Where two links of the robot arm join, a metal clamp ring lies in a groove between them. We want a cover that closes the groove against dust and wiping water, and that staff can take off by hand and use again.

The clamp ring is 176 mm across and 16 mm wide, centred in the groove. The groove's side walls are machined flat, 17 mm apart, and the links are 180 mm across outside. At the base joint one wall is the flat face of a polycarbonate lamp ring, 180.6 mm across. The cover should look flush, standing out by no more than 1 mm. It can be slipped over a link before the joint is closed. Traces of gear grease may reach it. At the base and shoulder joints one link stays with the clamp ring and the other turns past it, at up to 120° a second and a full turn either way; at the third place, the upper arm's root, nothing moves. There are three per arm, 1,500 a year.

A closed ring has no end to leak or come loose, and it can go over a link first, so I mould it in one piece. NBR stands the grease and stretches easily: from its 175.4 mm bore over the 180 mm link is only 2.6%. The compound must be free of ester plasticisers, which can craze the lamp ring.

On the clamp ring it stays stretched by 0.6 mm in diameter, which holds it without a fastener. Its outside is moulded to 180.6 mm and stretches to 181.2 mm, 0.6 mm proud of the links all round.

Sealing happens at the sides. Each edge carries a thin lip, 0.5 mm thick and 1.5 mm long, which leans outward at 45° from the edge of the bore. Across the lips the band is 17.6 mm wide in a 17 mm groove, so each is pressed 0.3 mm against its wall. Behind the lip the band's side stands 1.1 mm back from the wall, which leaves the lip room to bend. The section is the same on both sides, so it cannot be fitted the wrong way round.

The two turning joints need a lip that bends, since one lip rubs on the turning link at 0.19 m/s. A solid, tapered lip, 2.6 mm wide at its root, would not last there. In NBR with a modulus of 4 N/mm² the squeeze would take at least 0.3 N per mm, or 170 N round the ring; dry, with friction near 1, that would drag with 15 N m and wear the lip away. The thin lip bends like a strip held at one edge: the same squeeze takes about 0.02 N per mm, 12 N round the ring, and drags with about 1 N m. It still wears, but wear goes with the load, which is a fourteenth.

CAD program (build123d, mm):

```python
"""Large seal band."""

import functools
import math
from build123d import *

JOINT_SIZES = {
    "name": ("Large", "Medium", "Small"),
    "kit": ("Arm", "Arm", "Wrist"),  # large and medium joints share bearings, brake and encoders
    "r": (90, 75, 50),  # housing
    "wall": (6, 5, 4),
    "haunch": (45, 35, 30),  # slope of the web behind a cast coupling
    "gap": (8.5, 7.5, 6),  # half the width of the groove
    "collar_r": (88, 73, 48.5),  # split collar
    "rim_r": (73, 61, 38.5),  # coupling rim
    "neck_r": (69, 57.5, 36),
    "bore_r": (63, 52, 32.5),
    "rim_t": (3.3, 2.8, 2.2),
    "tooth_h": (1.6, 1.4, 1),  # face teeth
    "tooth_w": (4, 3.4, 2.6),
    "collar_screw": ((6, 25), (5, 20), (4, 16)),
    "collar_screw_r": (80, 67, 43.5),
    "collar_lug": (11, 9, 7),
    "gear": (40, 32, 20),  # strain wave gear: pitch circle in tenths of an inch
    "ratio": (120, 100, 100),
    "gear_z": (10, 9, 7.5),
    "gear_len": (36, 30, 20),
    "gear_r": (85, 71, 46),
    "race_r": (65, 54, 34),
    "roller": (7, 6, 3.5),
    "spline_r": (51, 41, 25.5),
    "hat_t": (4, 3.5, 2.5),
    "cam_len": (16, 12, 8),
    "gear_screw": ((6, 50), (5, 45), (3, 30)),
    "gear_screw_r": (79, 66, 42),
    "out_screw": ((6, 20), (5, 16), (3, 12)),
    "out_screw_r": (57, 47, 29),
    "out_screws": (12, 12, 12),
    "flange_t": (7, 6, 4),  # motor carrier
    "carrier_r": (71.5, 57.5, 37.5),
    "ledge_r": (72, 60.5, 38.3),  # tapped ledge in the housing
    "ledge_h": (18, 19, 13),
    "stator_r": (64, 50, 30),  # frameless motor
    "air_gap_r": (49, 37.5, 21.5),
    "hub_r": (36, 31, 16.5),
    "stack": (38, 22, 16),
    "winding": (6.5, 6, 4.5),
    "lead_slot": (16, 16, 11),
    "journal_r": (20, 20, 10),  # hollow motor shaft
    "hollow_r": (16, 16, 8),
    "cam_seat_r": (22, 22, 11),
    "key": (5, 5, 3),
    "seal": ((50, 62, 5), (50, 62, 5), (25, 32, 4)),
    "brake_seat_r": (22, 22, 12),
    "bearing_r": (26, 26, 16),
    "front_z": (6, 6, 4),
    "sleeve_r": (14, 14, 7),
    "sleeve_bore_r": (12, 12, 5),
    "guide_r": (12, 12, 6),
    "code_pitch": (0.75, 0.75, 0.5),  # thread of the output encoder's nut
    "washer_r": (29, 29, 16),  # pin brake
    "star_r": (43, 43, 27),
    "star_t": (2.5, 2.5, 1.5),
    "spring_h": (2, 2, 1.5),
    "spring_force": (410, 280, 130),
    "groove_w": (4, 4, 3),
    "nut_h": (5, 5, 3.5),
    "pin_at": (39, 39, 25),
    "pin_d": (4, 4, 2.5),
    "solenoid_d": (16, 16, 11),
    "nose_d": (8, 8, 5),
    "tracks": ((20.5, 28), (20.5, 28), (10, 17)),  # master and nonius track of the encoders
    "reader_r": (24.3, 24.3, 13.5),
    "poles": ((64, 1.28), (64, 1.28), (32, 1.5)),  # pairs on the master track, width
    "stage_angle": (115, 135, 145),  # power stage on the drive board
    "switch_r": (35.5, 35.5, 20.7),
    "motor_plug_r": (47, 47, 30),
    "sleeve_plug": ((48, 27), (43, 27), (27, 24)),  # sockets as radius and angle
    "branch_plug": ((48, -18), (43, -18), (27, -24)),
    "brake_plug": ((46, 250), (45, 250), (27, 247)),
    "heat_plug": ((54, 74), (38, 80), (23, 83)),
    "motor": ((6.9, 2400, 38), (3.5, 2500, 22), (0.8, 3500, 8)),  # rated N m, rpm, A
    "gear_torque": ((586, 802, 1530), (281, 433, 841), (64, 107, 191)),  # N m: mean, repeated peak and at rest, momentary peak
    "torque": ((586, 738), (280, 433), (64, 107)),  # N m: the lesser of the gear's mean and the motor's rating through a gear that loses a fifth; the drive's limit
    "speed": (120, 150, 210),
}
BAND_PROUD = 0.3
BAND_LIP = 1.5, 0.5  # length and thickness
LIP_SQUEEZE = 0.3
BAND_GRIP = 0.3

class Sizes:
    """What the band needs from one column of the table."""

    def __init__(self, column):
        self.r, self.gap, self.collar_r = [JOINT_SIZES[name][column] for name in ("r", "gap", "collar_r")]


LARGE, MEDIUM, SMALL = map(Sizes, range(3))
piece = functools.cache


def section(*corners):
    """Half a section through (radius, z). A third number rounds that corner, or chamfers it if negative."""
    points = []
    for k, (r, z, *edge) in enumerate(corners):
        here = Vector(r, 0, z)
        if edge and edge[0] < 0:
            for other in (corners[k - 1], corners[(k + 1) % len(corners)]):
                points.append(here - (Vector(other[0], 0, other[1]) - here).normalized() * edge[0])
        else:
            points.append(here)
    face = Face(Wire.make_polygon(points))
    for r, z, *edge in corners:
        if edge and edge[0] > 0:
            face = face.fillet_2d(edge[0], [face.vertices().sort_by_distance((r, 0, z))[0]])
    return face


@piece
def make_seal_band(s):
    """It is stretched over the collar, and its thin lips lean outward at 45 degrees and bend against the groove's flat walls, clear of the links' outer edges."""
    with BuildPart() as band:
        bore, tip = s.collar_r - BAND_GRIP, s.gap + LIP_SQUEEZE
        lean, thick = [v / math.sqrt(2) for v in BAND_LIP]  # at 45 degrees
        root, side = tip - lean, tip - lean - thick  # the side stands back, to leave the lip room
        half = [(bore, root), (bore + lean, tip), (bore + lean + thick, tip - thick), (bore + thick, side), (s.r + BAND_PROUD, side)]
        revolve(section(*half, *[(r, -z) for r, z in half[::-1]]), Axis.Z)
    return band.part


result = make_seal_band(LARGE)
```
